Four times on each lunar rover, a steering motor sits in an upright round housing above a wheel, and this piece closes the housing from below against dust. The housing is 172 mm outside and 164 mm inside. Its lower rim is the datum. Three 3.4 mm holes pass through its wall 4 mm above the rim, 120° apart, for M3 x 10 button screws put in from outside. The motor's cover, 70 mm wide on the axis, comes down to 2 mm above the rim. The wheel's tread passes 32 mm below it.

It carries no load beyond thrown grit, but must come off for service without disturbing the motor. One rover is built a year, so four are needed.

With only 2 mm under the motor's cover, nothing may rise in the middle. The closing plate therefore lies wholly below the rim, 2 mm thick and 172 mm wide, flush with the housing. That leaves 30 mm to the wheel.

The screws come from the side, so they need metal inside the wall. A ring rises 8 mm from the plate, 163.7 mm outside and 152 mm inside. It centres the lid with 0.3 mm of play on the diameter and covers the joint against dust. Its wall is 5.85 mm thick: an M3 x 10 screw passes 4 mm of housing and fills the thread without standing out inside. The threads lie at half the ring's height.

I turn it from 6061, plate and ring in one piece, and tap the three threads in a jig. For four pieces no press tool would pay.

CAD program (FreeCAD, mm):

```python
"""Steering lid."""

import FreeCAD as App
import Part
from FreeCAD import Vector

LOOSE = 0.3  # the play of a spigot in drawn tube, in a laser-cut hole or in a piece that is welded after machining
LEAD = 0.5  # lead-in chamfer
LID_T, LID_LAP = 2, 8
STEER_D = 172
STEER_WALL = 4


def section(*rows):
    """The half section of a turned piece, from rows (diameter, z)."""
    points = [Vector(d / 2, 0, z) for d, z in rows]
    return Part.Face(Part.makePolygon(points + points[:1]))


def drill(shape, bore, angles, z, d, depth):
    hole = Part.makeCylinder(d / 2, depth, Vector(bore / 2 - depth, 0, z), Vector(1, 0, 0))
    return shape.cut([hole.rotated(Vector(0, 0, 0), Vector(0, 0, 1), angle) for angle in angles])


def make_lid(d, bore):
    """Closes a can whose rim lies on z = 0, with three screws through the can's wall."""
    spigot = bore - LOOSE
    profile = section(
        (0, -LID_T),
        (d - 2 * LEAD, -LID_T),
        (d, -LID_T + LEAD),
        (d, 0),
        (spigot, 0),
        (spigot, LID_LAP - LEAD),
        (spigot - 2 * LEAD, LID_LAP),
        (bore - 12, LID_LAP),
        (bore - 12, 0),
        (0, 0),
    )
    lid = profile.revolve(Vector(0, 0, 0), Vector(0, 0, 1), 360)
    return drill(lid, bore, (60, 180, 300), LID_LAP / 2, 3, 7)


result = make_lid(STEER_D, STEER_D - 2 * STEER_WALL)
Part.show(result)
```
